- Holds a microplate carrier out to the left of its guide rails and shifts it 7 mm sideways.
- Datum: centre of the cross carriage's top face; x right, y rear, z up, in mm.
- Carriage: 45 (x) by 27, M3 threads at x, y = ±10. Its front side is the reference edge.
- Carrier: underside at z = 4. M3 screws come down at (-108, -44), (-80, -50) and (-54, -50). Its 3 mm dowel holes are at (-99, -44) and (-64, -44). Its right runner, at x = -46 to -36, hangs down to z = -2.5 and ends at y = -36.
- Actuator: M3 rod end along x at y = 31, z = 13.5, with its shoulder at x = -29.5; 30 N. Its bracket starts at y = 19.
- Spring anchor: M3, at (-2.1, -21), pulled with 1.9 N.
- Worst load: a hand leaning with 50 N at (-133, -192).
- Spilt water and 70% ethanol may reach it.
- 600 a year.

The leaning hand decides this part: its 50 N both bends and twists the plate beside the carriage. A flat 4 mm plate fills the step between carriage and carrier. Its narrowest section there is 49 mm wide:

- Bending: 50 x 110 / (49 x 4² / 6) = 42 MPa.
- Twist: 50 x 184 N mm gives about 37 MPa in shear.
- Together: about 77 MPa, against a yield of 235.

Aluminium of the same thickness would sag three times as far, so it is steel, laser-cut, bent once and zinc plated.

The bend raises a lug for the actuator's rod. Its 3.8 mm hole lets the M3 end float, so a rod slightly out of line doesn't strain the guide. The rear edge stops 3 mm short of the actuator's bracket.

Four holes of 2.98 mm take pressed dowels. Two bear on the carriage's front side and two locate the carrier. The small holes are drilled after bending, to keep their places.

CAD program (CadQuery, mm):

```python
"""Carrier arm. The brief's datum lies at (50, 68, 139.5) here; the axes point the same way."""

import math

import cadquery as cq

M3_FREE = 3.4
DOWEL_D = 3
DOWEL_TIGHT = 2.98


def grid(xs, ys):
    return [(x, y) for x in xs for y in ys]


def pair(middle, span):
    return middle - span / 2, middle + span / 2


SHEET = 1.5
FOOT_H = 10
FLOOR = FOOT_H + SHEET
UNDER_Z = 143.5
ARM_SCREWS = [(-58, 24), (-30, 18), (-4, 18)]
PIVOT = (4, 24)
LEVER_ANCHOR = (PIVOT[0], 47)
BRACKET_T = 4
BLOCK_W = 27
RAIL_X = 50
BLOCK_Y = 68
BLOCK_SCREWS = grid(pair(RAIL_X, 20), pair(BLOCK_Y, 20))
SHIFTER = cq.Vector(47, 99, 153)
LUG_X = 20
LUG_HOLE = 3.8
MONO = cq.Vector(0, 335, FLOOR)
ANGLE = 20
BOX_FLOOR = 6
BOSS_Z = 14
HOLDER_Z = BOSS_Z + 0.5
ANCHOR_R = 24
ANCHOR = cq.Vector(-52, -20, BOX_FLOOR)


def flange(x, z0, z1, ys, width=10):
    """A flange of a bracket: its right face is at x, and it leaves the level z0 toward z1."""
    t = BRACKET_T
    start = x - t / 2 - width
    bend_x, bend_z = x - 2 * t, z0 + 2 * t  # the middle of the bend, with inside radius t
    s = math.sqrt(0.5)
    return (
        cq.Workplane("XZ", origin=(0, ys[1], 0))
        .moveTo(start, z0)
        .lineTo(bend_x, z0)
        .threePointArc((bend_x + 2 * t * s, bend_z - 2 * t * s), (x, bend_z))
        .lineTo(x, z1)
        .lineTo(x - t, z1)
        .lineTo(x - t, bend_z)
        .threePointArc((bend_x + t * s, bend_z - t * s), (bend_x, z0 + t))
        .lineTo(start, z0 + t)
        .close()
        .extrude(ys[1] - ys[0])
    )


CARRIER_PINS = grid((-49, -14), [24])
DOWELS = grid(pair(RAIL_X, 24), [BLOCK_Y - (BLOCK_W + DOWEL_D) / 2]) + CARRIER_PINS
turn = math.radians(ANGLE)
SPRING_HOOKS = (
    MONO + ANCHOR + cq.Vector(0, 0, 4.25),
    MONO + cq.Vector(-ANCHOR_R * math.sin(turn), -ANCHOR_R * math.cos(turn), HOLDER_Z - 4.25),
)
SPRING_WAY = SPRING_HOOKS[1] - SPRING_HOOKS[0]
SPRING_L = round(SPRING_WAY.Length - 2, 1)
FIXED_ANCHOR = (LEVER_ANCHOR[0] + SPRING_L + 2, LEVER_ANCHOR[1])  # the plate lever's spring is the same as that of the monochromator's grating, whose length is worked out above

z, ys, root = UNDER_Z - BRACKET_T, pair(SHIFTER.y, 18), LUG_X - 2 * BRACKET_T - 2
plan = [
    (-64, 12), (2, 12), (2, 35), (RAIL_X + 16, 35), (RAIL_X + 16, 84),
    (root, 84), (root, ys[1]), (0, ys[1]), (-64, 32),
]
arm = (
    cq.Workplane("XY", origin=(0, 0, UNDER_Z))
    .polyline(plan)
    .close()
    .extrude(-BRACKET_T)
    .edges("|Z")
    .edges("not >Y")
    .fillet(3)
    .union(flange(LUG_X, z, SHIFTER.z + 5, ys))
)
arm = (
    arm.pushPoints(ARM_SCREWS + [FIXED_ANCHOR])
    .hole(3, BRACKET_T)
    .pushPoints(DOWELS)
    .hole(DOWEL_TIGHT, BRACKET_T)
    .pushPoints(BLOCK_SCREWS)
    .hole(M3_FREE, BRACKET_T)
)
# the rod floats here, between a plain and a wave washer
arm = (
    arm.copyWorkplane(cq.Workplane("YZ", origin=(LUG_X, 0, 0)))
    .pushPoints([(SHIFTER.y, SHIFTER.z)])
    .hole(LUG_HOLE, BRACKET_T)
)

result = arm
```
